The arm of a worn lifting aid floats up and down behind the shoulder, and this piece carries it on one of two upright 8 mm rods, 90 mm apart. Measured from the point where rod and beam axes cross: a level box beam, 40 mm high and 30 mm deep, passes through and is shifted sideways to set the width, then held at a 5.5 mm cross hole 15 mm inboard, reached from the rear; the back plate lies 23 mm in front. Two bought ball bushes, 15 mm across, 24 mm long and rated at 274 N, run on the rod, and 20 mm spring washers press on both ends. At worst the beam applies 30 N m about its own axis and 11 N m in the plane of the plate; ten are needed a year, for indoor use.

The twist decides the length. With a bush at each end of a 134 mm body, their centres are 110 mm apart. The loads are then 30 / 0.110 = 273 N and 11 / 0.110 = 100 N, together about 291 N. That is 6 % over the bush's rating, accepted because it occurs only at peak.

I print it in PLA on its side, so that the layers lie in the plane of the larger moment. Both bush seats are reamed in one jig to line up.

The body tapers from 38 mm deep at the beam to 22 mm at the ends, which leaves 3.5 mm round each bush. The beam's opening is 40.4 x 30.4 mm, so the beam slides by hand. A threaded insert sits on the plate side, so one key from the rear locks the width. Its rib stands 2.5 mm proud and still clears the plate by 1.5 mm.

The part in build123d (millimetres):

```python
"""Slider."""

from build123d import *

CLEAR = {2: 2.4, 2.5: 2.9, 3: 3.4, 4: 4.5, 5: 5.5, 6: 6.6}  # clearance holes
LEAD_IN = 0.5
PUSH_FIT = 0.2  # printed piece on a metal one, on the diameter
BALL_BUSH_D = 15
BALL_BUSH_L = 24
BALL_BUSH_SHOULDER_D = 12
BEAM_W = 30
BEAM_H = 40
SLIDER_H, SLIDER_T, SLIDER_WALL, SLIDER_BOLT = 134, 22, 4, 15
SLIDER_RIB_W, SLIDER_RIB_H = 14, 2.5  # it holds an M5 insert on the plate's side: the bolt comes out to the rear, with one key
DOWN = (Align.CENTER, Align.CENTER, Align.MAX)


def bore(d, depth):
    """Sinks a hole along -z of the current places."""
    Cylinder(d / 2, depth, align=DOWN, mode=Mode.SUBTRACT)


sleeve, waist, girth = SLIDER_T / 2, BEAM_H / 2 + SLIDER_WALL, BEAM_W / 2 + SLIDER_WALL
with BuildPart() as slider:  # the guide rod is y, the beam x
    with BuildSketch(Plane.YZ.offset(-sleeve)):
        Polygon((-SLIDER_H / 2, -sleeve), (-waist, -girth), (waist, -girth), (SLIDER_H / 2, -sleeve), (SLIDER_H / 2, sleeve), (waist, girth), (-waist, girth), (-SLIDER_H / 2, sleeve), align=None)
    extrude(amount=SLIDER_T)
    with BuildSketch(Plane.YZ):
        Rectangle(2 * waist, 2 * girth)
    extrude(amount=SLIDER_BOLT + SLIDER_RIB_W / 2)
    with Locations((-sleeve, 0, -girth)):
        Box(sleeve + SLIDER_BOLT + SLIDER_RIB_W / 2, SLIDER_RIB_W, SLIDER_RIB_H, align=(Align.MIN, Align.CENTER, Align.MAX))
    Box(4 * SLIDER_T, BEAM_H + 2 * PUSH_FIT, BEAM_W + 2 * PUSH_FIT, mode=Mode.SUBTRACT)
    with Locations((SLIDER_BOLT, 0, 0)):
        Hole(CLEAR[5] / 2)
        bore(6, girth + SLIDER_RIB_H)  # M5 insert
    with Locations(*[Rot(turn, 0, 0) * Pos(0, 0, SLIDER_H / 2) for turn in (-90, 90)]):
        bore(BALL_BUSH_SHOULDER_D, SLIDER_H / 2)
        bore(BALL_BUSH_D, BALL_BUSH_L)
        with Locations((0, 0, -BALL_BUSH_L)):  # the drill's cone is the shoulder
            Cone(BALL_BUSH_SHOULDER_D / 2, BALL_BUSH_D / 2, 0.9, align=DOWN, mode=Mode.SUBTRACT)
        Cone(BALL_BUSH_D / 2, BALL_BUSH_D / 2 + LEAD_IN, LEAD_IN, align=DOWN, mode=Mode.SUBTRACT)

result = slider.part
```
